Design the weather cover over a yard robot's electronics deck. Datum: robot's middle, ground; x across, y rearward.

- The deck's top is at 334.5. The electronics on it reach 377.
- Tyres reach 280 high below the sides.
- Four pillars with 16 mm necks pass through at x ±60, y −155 and 25. The pedestal they carry starts at 411.
- A 120 mm square board at y −65 lifts out. So do units covering 224 × 134 at y 162.
- A lid on a gasket, held by eight M4 screws, shuts the way to the units. Under the pedestal, a lid on a rubber coaming shuts the way to the board.
- Four handles sit on the flanks at x ±185, height 350, y −155 and 195, leaning in 30°. Each has two 10 mm steel sleeves, 96 apart, fixed to the deck.
- Three network sockets face forward, near height 393.
- Lamps and antennas stand on top, near x ±130, y −170 to −35.

Pillars and sleeves take all lifting and pedestal loads. Sun, rain, 40 °C swings. 100 a year.

With the loads taken elsewhere, this can be a light skin in one piece without seams. I vacuum form it from ASA, which stands sunlight, over a single plug; 100 a year doesn't repay an injection mould.

Forming sets the shape: a 3 mm wall, 6 mm outside creases, and a lip with 3° of draft so that it leaves the plug. It is about 677 × 401 mm, from 312 to 410 high. That clears the tyres by 32 mm and the pedestal by 1.

The front drops to a ledge at 376, and the step between carries the sockets. The sheet can't follow a sharp crease at the step's foot: where it turns by 61° with a radius of 6 mm, it would stand 6 × (1 / cos 30.4° − 1) = 1 mm off the plug's corner. The plug therefore has a 6 mm radius there, which leaves 3 mm on the outside. Routed openings of 132 × 132 and 236 × 140 let the board and units out.

ASA grows about 0.095 mm per metre and kelvin: 446 × 0.000095 × 40 = 1.7 mm between the handles' outermost sleeves, half of it at each end. Their holes are therefore 14 mm, for rubber grommets round the sleeves. The pillars pass through 17.5 mm.

The model, in CadQuery:

```python
"""Shell. Vacuum formed in one piece, so its creases are rounded, also the inward one at the step's foot"""

import math
import cadquery as cq

CLEAR = {3: 3.4, 4: 4.5, 5: 5.5, 6: 6.6, 8: 9}
SHELL_LID_Y = 162
SHELL_OPENING = (236, 140)
SHELL_FOOT, SHELL_LIP, SHELL_LEDGE, SHELL_TOP = 312, 324, 376, 410
SHELL_RIM = [(0, -323), (142, -323), (200, -270), (200, 300), (142, 353), (0, 353)]
SHELL_BROW, SHELL_CHEEK, SHELL_TEMPLE = (128, -272), (153, -249), (170, -205)  # corners of the ledge
SHELL_TOP_HALF, SHELL_RISER = 150, (-220, -201)
SHELL_TAIL = (110, 275)
SHELL_WALL, SHELL_R, SHELL_DRAFT = 3, 6, 3
SHELL_COVE = 6  # the plug's radius at the step's foot
BOARD_OPENING = 132
HANDLES_Y = (-155, 195)
HANDLE_Z = 350
HANDLE_PITCH = 96
HANDLE_HOLE = 14
PORTS_X, ROUND_PORT_X, PORT_Z, PORT_SCREWS = (-102, 38), 90, 393, 46
LAMP_X = 129
LAMP_Y = -168
LAMP_SCREWS = 24
ANTENNA_X = 134
ANTENNA_Y = -94
WHIP_X = -133
WHIP_Y = -35
PAN_Y = -65
FOOT_BOLTS = (120, 180)
PILLAR_NECK = 16
PILLARS = [(s * FOOT_BOLTS[0] / 2, y) for y in (PAN_Y - FOOT_BOLTS[1] / 2, PAN_Y + FOOT_BOLTS[1] / 2) for s in (1, -1)]
AFT = (0, 1, 0)
LEFT = (1, 0, 0)


def grid(spacing, at=(0, 0)):
    """The four corners of a hole pattern."""
    return [(at[0] + i * spacing[0] / 2, at[1] + j * spacing[1] / 2) for i in (-1, 1) for j in (-1, 1)]


def level(points, z):
    return [(p[0], p[1], z) for p in points]


def either_side(x, y):
    return [(x, y), (-x, y)]


def faceted(facets, inset):
    """The body behind plane facets, each through three points on the left half and mirrored to the right."""
    middle = cq.Vector(0, 0, SHELL_LIP)
    body = cq.Workplane("XY", origin=(0, 0, SHELL_LEDGE - 20)).box(600, 900, 160)
    for facet in facets:
        for side in (1, -1):
            a, b, c = (cq.Vector(side * x, y, z) for x, y, z in facet)
            out = (b - a).cross(c - a).normalized()
            out = out * math.copysign(1, out.dot(a - middle))
            if side > 0 or abs(out.x) > 1e-9:
                plane = cq.Plane(a - out * inset, b - a, out)
                body = body.cut(cq.Workplane(plane).rect(3000, 3000).extrude(1000))
    return body


def lip_facet(a, b):
    """The drafted face under one side of the rim."""
    flare = math.tan(math.radians(SHELL_DRAFT)) / math.dist(a, b)
    below = (a[0] + flare * (b[1] - a[1]), a[1] + flare * (a[0] - b[0]), SHELL_LIP - 1)
    return (*level([a, b], SHELL_LIP), below)


def shell_facets():
    """Lip, slopes, and the planes of ledge, riser and top."""
    rim = level(SHELL_RIM, SHELL_LIP)
    brow, cheek, temple = level([SHELL_BROW, SHELL_CHEEK, SHELL_TEMPLE], SHELL_LEDGE)
    tail = (*SHELL_TAIL, SHELL_TOP)
    lip = [lip_facet(a, b) for a, b in zip(SHELL_RIM, SHELL_RIM[1:])]
    slopes = [
        (rim[0], rim[1], brow),
        (rim[1], rim[2], brow),
        (rim[2], cheek, temple),
        (rim[2], rim[3], (SHELL_TOP_HALF, 0, SHELL_TOP)),
        (rim[3], rim[4], tail),
        (rim[4], rim[5], tail),
    ]
    ledge, top = (level([(0, 0), (1, 0), (0, 1)], z) for z in (SHELL_LEDGE, SHELL_TOP))
    riser = [(0, SHELL_RISER[0], SHELL_LEDGE), (1, SHELL_RISER[0], SHELL_LEDGE), (0, SHELL_RISER[1], SHELL_TOP)]
    return lip + slopes, ledge, riser, top


def shell_core():
    sides, ledge, riser, top = shell_facets()
    core = faceted([*sides, ledge], SHELL_R).union(faceted([*sides, top, riser], SHELL_R))
    foot = cq.selectors.NearestToPointSelector((0, SHELL_RISER[0], SHELL_LEDGE))
    # an inward radius shrinks as the core is offset
    return core.edges(foot).fillet(SHELL_COVE + SHELL_R - SHELL_WALL).solids().val()


def shell_form(core, depth):
    """The shell as a solid with rounded creases, so far under its outside."""
    skin = core.shell([], SHELL_R - depth, kind="arc")
    outer = max(skin.Shells(), key=lambda s: s.Area())
    return cq.Workplane(obj=cq.Solid.makeSolid(outer))


SLOPE = cq.Vector(SHELL_TOP - SHELL_LIP, 0, SHELL_RIM[2][0] - SHELL_TOP_HALF).normalized()
HANDLE_X = SHELL_RIM[2][0] - (HANDLE_Z - SHELL_LIP) * SLOPE.z / SLOPE.x
HANDLES = [cq.Plane((s * HANDLE_X, y, HANDLE_Z), AFT, (s * SLOPE.x, 0, SLOPE.z)) for s in (1, -1) for y in HANDLES_Y]
*PORTS, ROUND_PORT = [
    cq.Plane((x, sum(SHELL_RISER) / 2, PORT_Z), LEFT, (0, SHELL_LEDGE - SHELL_TOP, SHELL_RISER[1] - SHELL_RISER[0]))
    for x in (*PORTS_X, ROUND_PORT_X)
]
LAMP_FEET = [(s * LAMP_X, LAMP_Y + dy) for s in (1, -1) for dy in (-LAMP_SCREWS / 2, LAMP_SCREWS / 2)]
LID_SCREWS = grid((90, SHELL_OPENING[1] + 26), (0, SHELL_LID_Y)) + grid((SHELL_OPENING[0] + 26, 90), (0, SHELL_LID_Y))


def shell_holes():
    """Plane, points on it and diameter."""
    top = cq.Plane((0, 0, SHELL_TOP), (1, 0, 0), (0, 0, 1))
    holes = [
        (top, PILLARS, PILLAR_NECK + 1.5),
        (top, either_side(ANTENNA_X, ANTENNA_Y) + [(WHIP_X, WHIP_Y)], 12.5),
        (top, LAMP_FEET, CLEAR[5]),
        (top, either_side(LAMP_X, LAMP_Y), 8),
        (top, LID_SCREWS, CLEAR[4]),
    ]
    holes += [(handle, either_side(HANDLE_PITCH / 2, 0), HANDLE_HOLE) for handle in HANDLES]
    holes.append((ROUND_PORT, [(0, 0)], 12.5))
    for port in PORTS:
        holes += [(port, [(0, 0)], 16), (port, either_side(PORT_SCREWS / 2, 0), CLEAR[3])]
    return holes


def opening(width, length, y):
    """A rounded opening through the top."""
    return (
        cq.Workplane("XY", origin=(0, y, SHELL_TOP))
        .rect(width, length)
        .extrude(-SHELL_WALL)
        .edges("|Z")
        .fillet(8)
    )


core = shell_core()
outside, inside = shell_form(core, 0), shell_form(core, SHELL_WALL)
shell = outside.cut(inside)
shell = shell.cut(cq.Workplane("XY", origin=(0, 0, SHELL_FOOT)).rect(1000, 1000).extrude(-100))
for plane, points, d in shell_holes():
    shell = shell.cut(cq.Workplane(plane).pushPoints(points).circle(d / 2).extrude(-(SHELL_WALL + 1)))
shell = shell.cut(opening(BOARD_OPENING, BOARD_OPENING, PAN_Y))
shell = shell.cut(opening(*SHELL_OPENING, SHELL_LID_Y))

result = shell
```
